This bracket holds a gearmotor above a rover's driven wheel, where it drives the axle by chain. Measure from the wheel's centre, with x outboard.

It stands on two fork flanges 205 up, with M6 screws at x = ±28, 53 fore and aft. Frame members limit it to 100 fore and aft. The gearbox's mounting face is at x = 72, with the body inboard and the shaft pointing outboard. It has a 35 mm pilot and four M6 screws on a 70 mm circle, at 45 degrees to the vertical.

The shaft starts 310 above the axle. It must be able to sit 3 lower and 13 higher, to fit and tension the chain. A steel jack post, fixed to the bracket at x = 48, holds the gearbox up. The chain pulls down with up to 900 N at x = 97. Expect damp and grass. Ten a year.

The chain pulls 49 mm outboard of the jack post, so besides the downward load there is 900 N x 49 mm = 44 Nm trying to tip the gearbox. An angle of 5 mm plate, 132 mm wide, sees 80 MPa from that at its fold. Mild steel takes it easily, and the steel post can be welded to it.

The floor runs from x = −45 to 77, so it reaches all four screws and ties the two fork flanges together. The upright's inner face lies at x = 72 for the gearbox.

Round holes would fix the shaft's height, so the pilot and the four screws all get upright slots with 16 mm between their end centres. The pilot's slot is 36 mm wide, which still guides the gearbox sideways as it rises.

The plate is laser-cut, folded once and zinc plated. Paint would creep under the clamped gearbox and let the chain go slack.

CAD program (OpenSCAD, mm):

```openscad
// Motor bracket. Its slots let the gearmotor rise to tension the chain. It is plated, since the bolts would settle into paint.

$fn = 96;

SIDES = [-1, 1];  // left, right
PLATE = 5;
CLEAR_M6 = 6.6;  // ISO 273, medium
CROSS_BOTTOM = 380;
WHEEL_D = 350;
CHEEK_BOLT_X = 28;
PITCH = 12.7;  // chain ISO 606 08B-1
LINKS = 70;
WHEEL_TEETH = 28;
MOTOR_TEETH = 14;
GEARBOX_FACE = 72;
GEARBOX_PILOT = 35;
GEARBOX_PCD = 70;
BRACKET_W = 132;
BRACKET_HEEL = -45;
BRACKET_HEAD = 52;
BRACKET_BOLT_Y = 53;
TENSION = [-3, 13];  // the gearmotor's travel from a new chain's centres: 3% of wear, or two links
CHEEK_TOP = CROSS_BOTTOM - WHEEL_D / 2;
CHAIN_FREE = LINKS - (WHEEL_TEETH + MOTOR_TEETH) / 2;
CENTRES = PITCH / 4 * (CHAIN_FREE + sqrt(pow(CHAIN_FREE, 2) - 2 * pow((WHEEL_TEETH - MOTOR_TEETH) / PI, 2)));
BEND_R = 1.5 * PLATE;  // inside the fold
eps = 0.1;

function arc(centre, r, from, to, steps = $fn / 4) =
    [for (i = [0 : steps]) let (a = from + (to - from) * i / steps) centre + r * [cos(a), sin(a)]];

// Folded sheet, seen from the front: the foot, the bend and the upright.
module section() {
    bend = [GEARBOX_FACE - BEND_R, CHEEK_TOP + PLATE + BEND_R];
    top = CENTRES + BRACKET_HEAD;
    polygon(concat(
        [[BRACKET_HEEL, CHEEK_TOP]],
        arc(bend, BEND_R + PLATE, -90, 0),
        [[GEARBOX_FACE + PLATE, top], [GEARBOX_FACE, top]],
        arc(bend, BEND_R, 0, -90),
        [[BRACKET_HEEL, CHEEK_TOP + PLATE]]
    ));
}

// An upright slot that lets a circle of diameter d travel through TENSION.
module slot(d) {
    hull()
        for (y = TENSION)
            translate([0, y])
                circle(d = d);
}

difference() {
    rotate([90, 0, 0])
        linear_extrude(BRACKET_W, center = true)
            section();

    // screws into the cheeks
    for (x = SIDES, y = SIDES)
        translate([x * CHEEK_BOLT_X, y * BRACKET_BOLT_Y, CHEEK_TOP - eps])
            cylinder(d = CLEAR_M6, h = PLATE + 2 * eps);

    // gearbox pilot and its bolts
    translate([GEARBOX_FACE - eps, 0, CENTRES])
        rotate([90, 0, 90])
            linear_extrude(PLATE + 2 * eps) {
                slot(GEARBOX_PILOT + 1);
                for (a = [45 : 90 : 315])
                    translate(GEARBOX_PCD / 2 * [cos(a), sin(a)])
                        slot(CLEAR_M6);
            }
}
```
